A survey drone's left tail panel plugs into this part, which sits in a 3 mm recess in the foam fuselage and also holds the panel's servo. With the panel's leading edge at its root face as datum, and the panel rising 35 degrees, turned 6 degrees in its own plane with its rear end inward, and pitched 2 degrees nose down, carbon pins of 4.97 mm enter 32 mm deep at 46 mm aft and 24 mm deep at 139; the servo's shaft points out at 80, its case is 28.5 x 13 x 26 mm, reaching forward, with lugs 40.5 mm long seated 14.5 mm deep, holes 34.5 mm apart, and the horn ends 0.2 mm below the face. The panel has a 3.2 mm dowel at 99 and, at 112, a latch window 8.6 mm wide in a 1.2 mm wall, 4.3 to 7.1 mm below its mid-plane. It lifts up to 16 N, 160 mm out, must not rock noticeably, and comes off by hand; we need 2,000 a year.

The panel must snap on, so the part needs a spring, and PA6 lets it be moulded in one. The tongue is 8 mm wide and 1.3 mm thick, with a 0.9 mm barb and a finger pad. Over about 11.5 mm of length that bends it by 1.3 % strain.

Rocking is settled by the pins' bores. Moulded bores need draft, which would leave play, so they are cored small and reamed to 5 mm. With 0.03 mm over the shorter 24 mm the panel rocks less than 0.1 degree either way. Webs of 1.6 mm tie both bosses to the 1.2 mm shell and carry the 2.6 N m.

The servo drops into its well from outside and is screwed through its lugs, so it can be changed with the panel off. Two notches in the well's floor let the lead pass on either side of the screw. The shell fairs the panel into the fuselage.

The model, in build123d:

```python
"""Left tail socket."""

import math
from bisect import bisect
from functools import cache
from itertools import accumulate
from build123d import *

FUSELAGE = [(0, 8, 89, 94, 99, 2, 2), (1, 19, 82, 94, 106, 2.1, 2.1), (4, 33, 74, 94, 115, 2.2, 2.2), (10, 45, 66, 95, 125, 2.3, 2.3),
            (24, 60, 55, 96, 140, 2.5, 2.5), (45, 73, 44, 98, 154, 2.7, 2.6), (80, 83, 34, 101, 168, 2.9, 2.8), (130, 89, 26, 104, 177, 3.1, 2.9),
            (200, 93, 23, 107, 183, 3.2, 2.9), (300, 95, 22, 109, 185, 3.3, 2.9), (420, 95, 22, 110, 185, 3.3, 2.9), (520, 95, 22, 111, 183, 3.3, 2.9),
            (590, 91, 23, 113, 180, 3.2, 2.8), (660, 81, 29, 116, 177, 3.1, 2.8), (750, 64, 48, 122, 173, 3, 2.8), (870, 42, 73, 130, 168, 2.8, 2.9),
            (960, 30, 93, 134, 166, 2.6, 3), (1030, 23, 108, 138, 164, 2.4, 2.8), (1055, 20, 116, 140, 162, 2.3, 2.5), (1066, 14, 125, 142, 157, 2, 2),
            (1070, 4, 139, 143, 147, 2, 2)]
EDGE = 3  # moulded trailing edges
TAIL = [(0, 0, 226, 21), (150, 37, 231, 18), (285, 70, 236, 15), (320, 82, 237, 14), (342, 103, 238, 11), (356, 138, 238, 8), (363, 185, 238, 5), (365, 215, 236, 3)]
TAIL_ROOT, TAIL_DIHEDRAL, TAIL_TOE, TAIL_PITCH = (43, 874, 156), 35, 6, 2
SOCKET = [(0, 0, 0, 0, 167), (-4, 2.5, 0.8, 0.6, 167.05), (-9, 6, 2.2, 1.6, 167.1), (-16, 8, 3.5, 3, 167.2), (-32, 9, 4.5, 5, 167.4)]
LET_IN = 3
THIN, LID = 1.5, 1.2  # walls of the servo well's floor, and of the shell
SERVO, SERVO_SHAFT, SERVO_LUGS = (28.5, 13, 26), 7.25, (40.5, 34.5, 5.5)  # 17 g servo: case, shaft off centre; lugs' length, holes, depth
PILOT_HOLE = 1.7
TAIL_SPARS, TAIL_SPAR_D = [(46, -32, 130), (139, -24, 300)], 5  # y, inner end, outer end
LEVER_Y = 80
TAIL_SERVO_X = -7
CATCH_AT, CATCH_W, CATCH_IN, CATCH_L, CATCH_T, BARB = 112, 8, 7, 10, 1.3, 0.8
DOWEL_Y, DOWEL_D = 99, 3.2  # the panel's dowel, which keeps it on the catch
SERVO_WELL = (41.2, 14)
LEAD_OFF, LEAD_NOTCH = 4.6, (4, 3.8)  # the lead leaves a servo's end this far off its middle; reach and width of its notch in the well's floor
TAIL_FRAME = Pos(TAIL_ROOT) * Rot(TAIL_PITCH, 0, 0) * Rot(0, -TAIL_DIHEDRAL, 0) * Rot(0, 0, TAIL_TOE)
CUT, COMMON = Mode.SUBTRACT, Mode.INTERSECT


def across(x):
    return Plane.YZ.offset(x)


def level(z):
    return Plane.XY.offset(z)


def station(y):
    """Its normal points forward."""
    return Plane.XZ.offset(-y)


def rect(plane, u0, u1, v0, v1, r=0):
    with BuildSketch(plane) as s:
        with Locations(((u0 + u1) / 2, (v0 + v1) / 2)):
            RectangleRounded(u1 - u0, v1 - v0, r) if r else Rectangle(u1 - u0, v1 - v0)
    return s.sketch


def pads(plane, w, h, r=0, at=((0, 0),)):
    with BuildSketch(plane) as s:
        with Locations(*at):
            RectangleRounded(w, h, r) if r else Rectangle(w, h)
    return s.sketch


def discs(plane, d, at=((0, 0),)):
    with BuildSketch(plane) as s:
        with Locations(*at):
            Circle(d / 2)
    return s.sketch


def outline(plane, corners, grow=0):
    """A polygon of (u, v) or (u, v, corner radius)."""
    points = [c[:2] for c in corners]
    if sum(a[0] * b[1] - b[0] * a[1] for a, b in zip(points, points[1:] + points[:1])) < 0:
        points.reverse()
    with BuildSketch(plane) as s:
        Polygon(*points, align=None)
        for u, v, r in (c for c in corners if len(c) > 2 and c[2]):
            fillet(s.vertices().sort_by_distance((u, v, 0))[0], r)
        if grow:
            offset(amount=grow)
    return s.sketch


def faired(rows, count, sizes):
    """Rows along monotone cubic curves through the given ones, closer together at both ends; the first `sizes` columns are lengths."""
    steps = [math.hypot(b[0] - a[0], max(abs(v - u) for u, v in zip(a[1:sizes], b[1:sizes]))) for a, b in zip(rows, rows[1:])]
    rates = [[(v - u) / h for u, v in zip(a, b)] for a, b, h in zip(rows, rows[1:], steps)]
    slopes = [rates[0], *([3 * (g + h) / ((2 * h + g) / p + (h + 2 * g) / q) if p * q > 0 else 0 for p, q in zip(a, b)]
                          for a, b, g, h in zip(rates, rates[1:], steps, steps[1:])), rates[-1]]
    run, out = [0, *accumulate(steps)], []
    for i in range(count):
        u = i / (count - 1)
        s = run[-1] * (u - 0.6 * math.sin(2 * math.pi * u) / (2 * math.pi))  # closer together at both ends
        k = min(bisect(run, s) - 1, len(steps) - 1)
        t, h = (s - run[k]) / steps[k], steps[k]
        out.append(tuple((1 + 2 * t) * (1 - t) ** 2 * a + t * (1 - t) ** 2 * h * p + t * t * (3 - 2 * t) * b + t * t * (t - 1) * h * q
                         for a, b, p, q in zip(rows[k], rows[k + 1], slopes[k], slopes[k + 1])))
    return out


def oval(y, half, bottom, mid, top, low, high):
    """A closed, full-shouldered section across y."""
    points = []
    for k in range(24):
        c, s = -math.cos(k * math.pi / 12), math.sin(k * math.pi / 12)
        power, rise = (high, top - mid) if s > 0 else (low, mid - bottom)
        r = (abs(c) ** power + abs(s) ** power) ** (-1 / power)
        points.append((half * r * c, y, mid + rise * r * s))
    return Wire([Edge.make_spline(points, periodic=True, parameters=list(range(25)))])


def profile(u, thick, camber):
    """Height of the mean line and half thickness of a four-digit aerofoil, at the share u of its chord."""
    u = min(u, 1)
    half = 5 * thick * (0.2969 * u ** 0.5 - 0.126 * u - 0.3516 * u ** 2 + 0.2843 * u ** 3 - 0.1036 * u ** 4) + u * EDGE / 2
    return camber * thick * (1 - ((u - 0.4) / (0.4 if u < 0.4 else 0.6)) ** 2), half


def aerofoil(x, nose_y, nose_z, tail_y, tail_z, thick, camber, grow=(0, 0, 0), end=None):
    """A section across x, grown at the nose, above and below, and cut off square at y = end."""
    chord, points = tail_y - nose_y, []
    for k in range(-10, 11):
        u = (k / 10) ** 2 * ((end or tail_y) - nose_y) / chord
        mean, half = profile(u, thick, camber)
        lean = math.atan2(max(profile(u + 1e-6, thick, camber)[1] - half, 0), 1e-6 * chord) if k else math.pi / 2
        out = grow[0] * math.sin(lean) ** 2 + grow[1 if k > 0 else 2] * math.cos(lean) ** 2
        points.append((x, nose_y + u * chord - out * math.sin(lean), nose_z + u * (tail_z - nose_z) + mean + math.copysign(1, k) * (half + out * math.cos(lean))))
    return Wire([Edge.make_spline(points, parameters=list(range(21))), Edge.make_line(points[-1], points[0])])


FUSELAGE_ROWS = faired(FUSELAGE, 44, 5)
TAIL_ROWS = [(x, a, 0, b, 0, t, 0) for x, a, b, t in faired(TAIL, 20, 3)]


@cache
def fuselage_inside(wall):
    """The body that lies `wall` under the skin, without the very nose and tail."""
    rows, out = FUSELAGE_ROWS, []
    for before, (y, half, bottom, mid, top, low, high), after in zip(rows, rows[1:], rows[2:]):
        if y > 20 and half > wall + 12:
            side, below, above = (wall * math.hypot(1, (after[i] - before[i]) / (after[0] - before[0])) for i in (1, 2, 4))
            out.append(oval(y, half - side, bottom + below, mid, top - above, low, high))
    return Solid.make_loft(out)


@cache
def socket_skin(wall=0.0):
    """The tail fairing, or the room `wall` inside it."""
    return Solid.make_loft([aerofoil(x - wall, *TAIL_ROWS[0][1:], (nose - wall, above - wall, below - wall), end - wall)
                            for x, nose, above, below, end in faired(SOCKET, 7, 2)])


TAIL_LUGS = [(LEVER_Y - SERVO_SHAFT + s * SERVO_LUGS[1] / 2, 0) for s in (-1, 1)]
LUG_SEAT, WELL_AT = TAIL_SERVO_X - SERVO_LUGS[2] - 2, [(LEVER_Y - SERVO_SHAFT, 0)]
CATCH_SPAN = (CATCH_AT - CATCH_W / 2, CATCH_AT + CATCH_W / 2)


def catch_notch():
    """The opening under the tail's catch, where a finger presses it."""
    with BuildPart() as p:
        extrude(rect(level(-CATCH_IN + 0.5), -CATCH_L, 12, CATCH_SPAN[0] - 1.2, CATCH_SPAN[1] + 1.2), -12, taper=-1)
    return p.part


@cache
def socket_well():
    with BuildPart() as p:
        extrude(rect(across(-1), CATCH_SPAN[0] - 3, CATCH_SPAN[1] + 3, -16, -CATCH_IN + CATCH_T + 3.4), -CATCH_L - 0.6, taper=1)
        add(socket_skin(THIN / 2), mode=COMMON)
    return p.part


@cache
def socket_webs():
    """They tie the spars' sockets to the shell"""
    with BuildPart() as p:
        extrude(pads(across(-1), 1.6, 34, at=[(y, 0) for y, _, _ in TAIL_SPARS]), -20, taper=0.6)
        add(socket_skin(THIN / 2), mode=COMMON)
    return p.part


@cache
def cored_tail_socket():
    """As it leaves the mould, with stock in the spars' bores."""
    a, b = CATCH_SPAN
    with BuildPart() as p:
        add(socket_skin())
        add(socket_skin(LID), mode=CUT)
        add(socket_webs())
        add(fuselage_inside(LET_IN).moved(TAIL_FRAME.inverse()), mode=CUT)
        add(socket_well())
        # the servo goes into its well from outside
        extrude(pads(across(-1), SERVO_WELL[0] + 2 * LID, SERVO_WELL[1] + 2 * LID, 2, WELL_AT), LUG_SEAT - THIN + 1, taper=0.6)
        extrude(pads(across(-1), 4, 5.6, at=[(TAIL_SPARS[0][0] + 4, 0)]), LUG_SEAT - THIN + 1, taper=0.6)
        extrude(discs(across(LUG_SEAT), 4.8, TAIL_LUGS), -6, taper=0.6)
        for y, inner, _ in TAIL_SPARS:
            extrude(discs(across(-1), TAIL_SPAR_D + 3.8, [(y, 0)]), inner + 1, taper=0.6)
            extrude(discs(across(inner / 2), TAIL_SPAR_D - 0.6, [(y, 0)]), -inner / 2, both=True, taper=-0.55, mode=CUT)
            extrude(discs(across(0), TAIL_SPAR_D + 1.4, [(y, 0)]), -0.9, taper=45, mode=CUT)
        extrude(pads(across(0), *SERVO_WELL, 0.8, WELL_AT), LUG_SEAT, taper=0.6, mode=CUT)
        extrude(pads(across(LUG_SEAT), SERVO[0] + 0.5, SERVO[1] + 0.5, 0.8, WELL_AT), -THIN, mode=CUT)
        notches = [(WELL_AT[0][0] - SERVO[0] / 2, s * LEAD_OFF) for s in (-1, 1)]  # the lead passes above the screw on the left side, and below it on the right
        extrude(pads(across(LUG_SEAT), 2 * LEAD_NOTCH[0], LEAD_NOTCH[1], 0.8, notches), -THIN, mode=CUT)
        extrude(discs(across(LUG_SEAT), PILOT_HOLE + 0.1, TAIL_LUGS), -6, taper=0.6, mode=CUT)
        extrude(discs(across(0), DOWEL_D + 0.1, [(DOWEL_Y, 0)]), -THIN, mode=CUT)
        # the catch: a sprung tongue with a finger pad and a barb
        extrude(rect(across(0), a - 1.2, b + 1.2, -CATCH_IN, -CATCH_IN + CATCH_T + 1.8), -CATCH_L, taper=1, mode=CUT)
        add(catch_notch(), mode=CUT)
        low, catch = -CATCH_IN, LID + 0.25
        extrude(outline(station(a), [(-CATCH_L - 0.5, low), (-4, low), (-3.4, low - 2.6), (-0.9, low - 2.6), (-0.6, low), (catch, low), (catch, low - BARB - 0.1), (catch + 0.6, low - BARB - 0.1),
                                     (catch + 3, low + 0.3), (catch + 3, low + CATCH_T - 0.2), (-CATCH_L - 0.5, low + CATCH_T)]), -CATCH_W)
    return p.part


@cache
def make_left_tail_socket():
    with BuildPart() as p:
        add(cored_tail_socket())
        for y, inner, _ in TAIL_SPARS:  # reamed
            extrude(discs(across(0), TAIL_SPAR_D, [(y, 0)]), inner, mode=CUT)
    return p.part


result = make_left_tail_socket()
```
